- Three of these cut the grass under a robotic mower, on a disc that turns at 2,300 rpm in either direction.
- Each swings freely on a shoulder screw, 86 mm from the disc's axis. The shoulder is 5.4 mm across and leaves 2 mm between the disc and the screw's head.
- The disc's rim is at 98 mm; the cutting edge has to work outside it.
- A guard's wall stands 114 mm from the axis. Nothing may touch it.
- On hitting a stone or a toy the blade must fold back, and carry little energy.
- Wet grass, sand, frequent replacement by the owner.
- 150,000 a year for new machines, spares extra.

A light blade is a safe blade, so I start from thin hardened strip: spring steel, 0.61 mm thick, 35 x 18 mm. It weighs about 2.5 g. At 2,300 rpm its centre of mass runs at 92 mm radius and pulls with 13 N. Beside the hole that is only about 2 MPa, so thickness is set by stiffness and wear and not by strength.

The tip reaches 23 mm from the pivot, to 109 mm radius: 11 mm of edge outside the rim and 5 mm left to the guard, still over 3 mm when the blade swings and a corner points outward. The hole is 5.7 mm, 0.3 mm over the shoulder, and the blade has 1.4 mm of height to spare, so it swings even with some dirt in the joint.

Blanking and piercing in one die suits the quantity. Both long edges are then ground to 15 degrees from the same side, which puts both cutting edges in one face. With two edges, reversing the disc brings up a fresh one.

CAD program (build123d, mm):

```python
"""Blade. Drawn about its pivot; both long edges are ground."""

import math
from build123d import *

BLADE = (35, 18, 0.61)
BLADE_REACH = 23
BLADE_BEVEL = 15
BLADE_HOLE = 5.7


def tan(degrees):
    return math.tan(math.radians(degrees))


long, wide, gauge = BLADE
run = gauge / tan(BLADE_BEVEL)
with BuildPart() as blade:
    with BuildSketch(Plane.YZ.offset(BLADE_REACH - long)):
        Polygon((-wide / 2, 0), (wide / 2, 0), (wide / 2 - run, gauge), (-wide / 2 + run, gauge), align=None)
    extrude(amount=long)
    Hole(BLADE_HOLE / 2, 2)

result = blade.part
```
